A two-blade propeller for a small quadcopter, turning counterclockwise seen from above. The motor is matched to 254 mm diameter and 114 mm pitch: it gives 13 N of thrust at 9,800 rpm and 0.18 N m.

The hub holds an aluminium core on the rotor's axis. The core is 12.5 mm round with two flats 10 mm apart, and has a waist 11.2 mm across and 2.5 mm high. With the waist's middle as zero, the core runs from -8.3 to +3.5 mm. Its lowest 5.5 mm must stay bare for a spanner, and its top should show.

Blades hit grass and get replaced, so they should be cheap and tough. We need 12,000 a year of this hand.

Cheap, tough blades at 12,000 a year mean injection moulding. PA6-GF30 is stiff enough to hold its pitch and is moulded straight round the core, whose flats take the torque and whose waist takes the thrust.

The hub is 16.5 mm across, which leaves 2 mm round the core, and 5.6 mm thick, so the neck below stays bare.

From about 52 mm radius outward the blade follows the 114 mm pitch. Further in, a true helix would stand too steep for the low hub, so the angle is held to 19.5 degrees and falls to 9 at the root. The chord is widest, 29 mm, near 29 mm radius. Thickness runs from about 3 mm at the hub to 1 mm at the tip.

Half the thrust, 6.5 N, acts about 81 mm beyond the hub's edge. That bends the root, 14 mm wide and 3.1 mm thick, to roughly 45 MPa, before centrifugal pull.

The section keeps 0.85 mm up to its last millimetre, so the melt fills it, then closes to a 0.3 mm trailing edge.

The model, in CadQuery:

```python
"""Propeller CCW."""

import math
import cadquery as cq

PROP_D, PROP_PITCH = 254, 114
HUB_D, HUB_H, NECK_H, NUT_PROUD = 16.5, 5.6, 5.5, 0.7
NUT_D, NUT_WAIST, NUT_FLATS = 12.5, 11.2, 10
NUT_WAIST_W = 2.5
BLADE = [(3, 5, -5.5, 0.8, 3.2), (8, 6, -8, 1, 3.1), (14, 7.6, -12.6, 1.5, 2.9), (21, 9.1, -16.8, 2, 2.7), (29, 9.9, -18.9, 2.2, 2.4), (39, 10.1, -18, 2.2, 2.2), (52, 9.7, -16, 2.2, 2),
         (68, 8.9, -13.6, 2.2, 1.8), (85, 8, -11, 2.2, 1.6), (102, 6.9, -8.6, 2.1, 1.4), (115, 6, -6.7, 2, 1.3), (122, 5.2, -5.7, 2, 1.2), (125.5, 3.2, -5.2, 1.8, 1.1), (PROP_D / 2, 0.2, -5, 1.4, 1)]
ROOT_TWIST = (9, 13, 19.5)  # blade angle at the hub, at the next station, and the most that it reaches
BLADE_EDGE, BLADE_CAMBER = 0.3, 0.035  # thickness of the trailing edge; camber as a share of the chord
BLADE_TAIL, BLADE_WALL = 1, 0.85  # the blade keeps a wall that the melt fills up to its tail, which curves in to the trailing edge
CHORD_STEPS = (0, 0.15, 0.3, 0.45, 0.6, 0.75, 0.9, 1)  # squared, they are shares of the chord, close together round the nose


def blade_line(station):
    """Points along the camber line at a station, from the leading to the trailing edge, each with half the thickness there."""
    radius, lead, trail, lead_z, thick = BLADE[station]
    chord = lead - trail
    angle = min(math.atan2(PROP_PITCH, 2 * math.pi * radius), math.radians(ROOT_TWIST[min(station, 2)]))
    line = []
    for t in [step**2 * (1 - BLADE_TAIL / chord) for step in CHORD_STEPS] + [1]:
        share = min(t / (1 - BLADE_TAIL / chord), 1)
        body = math.sqrt(share) * (BLADE_WALL + (2.6 * thick - 1.5 * BLADE_WALL) * (1 - share))
        z = lead_z - t * chord * math.tan(angle) + 4 * BLADE_CAMBER * chord * t * (1 - t) * min(station, 2) / 2
        line.append((lead - t * chord, z, (BLADE_EDGE if t == 1 else body) / 2))
    return line


def blade_section(station, hand):
    """The aerofoil: one curve round the nose, and two that run on from it to the trailing edge."""
    radius, line = BLADE[station][0], blade_line(station)
    (*upper, upper_end), (*lower, lower_end) = ([cq.Vector(radius, hand * y, z + side * half) for y, z, half in line] for side in (1, -1))
    body = cq.Edge.makeSpline(upper[:0:-1] + lower, parameters=[1 - step for step in CHORD_STEPS[:0:-1]] + [1 + step for step in CHORD_STEPS])
    tails = [cq.Edge.makeBezier([start, start + way * (BLADE_TAIL / 2), end])
             for start, way, end in ((lower[-1], body.tangentAt(1), lower_end), (upper[-1], body.tangentAt(0) * -1, upper_end))]
    return cq.Wire.assembleEdges([body, tails[0], cq.Edge.makeLine(lower_end, upper_end), tails[1]])


def make_hub_nut():
    """Moulded into the hub; its neck seats on the motor. M6 x 1, right hand, so that the drive tightens it. z = 0 is the middle of the hub."""
    foot, top, step = -HUB_H / 2 - NECK_H, HUB_H / 2 + NUT_PROUD, NUT_WAIST_W / 2
    return (
        cq.Workplane("XZ")
        .polyline([(0, foot), (NUT_D / 2, foot), (NUT_D / 2, -step), (NUT_WAIST / 2, -step), (NUT_WAIST / 2, step), (NUT_D / 2, step), (NUT_D / 2, top), (0, top)])
        .close()
        .revolve(360, (0, 0, 0), (0, 1, 0))
        .faces("<Z or >Z").edges().chamfer(0.3)
        .intersect(cq.Workplane("XY").box(2 * NUT_D, NUT_FLATS, 4 * NUT_D))
    )


hand = 1

sections, nut = [blade_section(k, hand) for k in range(len(BLADE))], make_hub_nut()
blade = cq.Workplane(obj=cq.Solid.makeLoft(sections))
prop = (
    cq.Workplane("XY")
    .cylinder(HUB_H, HUB_D / 2)
    .edges("%CIRCLE").fillet(1.3)
    .union(blade)
    .union(blade.rotate((0, 0, 0), (0, 0, 1), 180))
    .cut(nut)
)

result = prop
```
